A mowing blade must swing freely under a spinning plastic disc, on a pivot that the owner can undo from below. The blade is 0.61 mm thick with a 6.4 mm hole. Counting up from the disc's underside, the disc has a 4.2 mm hole and an M4 lock nut, held from turning, that sits from 3.4 to 8.4 mm. The blade's lower face is to run 2 mm below that underside.

At 2,500 rpm the 2.6 g blade, with its centre of mass 63 mm from the disc's axis, pulls sideways with 11 N; allow 200 N for a blade that hits a stone. Wet grass and grit are constant. We need 300,000 a year.

The screw must clamp the disc and leave the blade loose, so it has a shoulder: 6 mm in diameter and 2 mm long. It seats against the disc and leaves the 0.61 mm blade 1.4 mm of play upward and 0.4 mm in its hole.

An 11 mm head, 2.8 mm high, carries the blade with 2.3 mm of overlap all round. Its edge is chamfered, and a 3 mm hexagon socket, 2 mm deep, leaves nothing outside for grass to catch on. The M4 thread ends 1 mm beyond the nut.

A stone's 200 N acts 1.7 mm below the disc. On the thread's 3.1 mm core that is 340 N mm / 3.0 mm³ = 113 MPa besides the clamping stress. Boron steel hardened to 32 HRC has ample reserve, and zinc keeps rust off the thread. Grit and the swinging blade wear it off the shoulder and head, so the owner should look at these at each change of blade and renew a rusted or worn screw.

At this volume it is cold headed, with the socket formed in the same blow and the thread rolled.

CAD program (CadQuery, mm):

```python
"""Blade screw. Heights count up from the blade's lower face, 2 mm below the disc's underside."""

import math
import cadquery as cq

DISC_Z = 2

BLADE_SCREW = [(0, -2.8), (4.6, -2.8), (5.5, -1.9), (5.5, 0), (3, 0), (3, DISC_Z), (2, DISC_Z), (2, 10.9), (1.6, 11.4), (0, 11.4)]
BLADE_SCREW_KEY = (3, 2)  # across its flats, deep

key = (
    cq.Workplane("XY")
    .workplane(offset=BLADE_SCREW[0][1])
    .polygon(6, BLADE_SCREW_KEY[0] / math.cos(math.pi / 6))
    .extrude(BLADE_SCREW_KEY[1])
)

screw = (
    cq.Workplane("XZ")
    .polyline(BLADE_SCREW)
    .close()
    .revolve(360, (0, 0, 0), (0, 1, 0))
    .cut(key)
)

result = screw
```
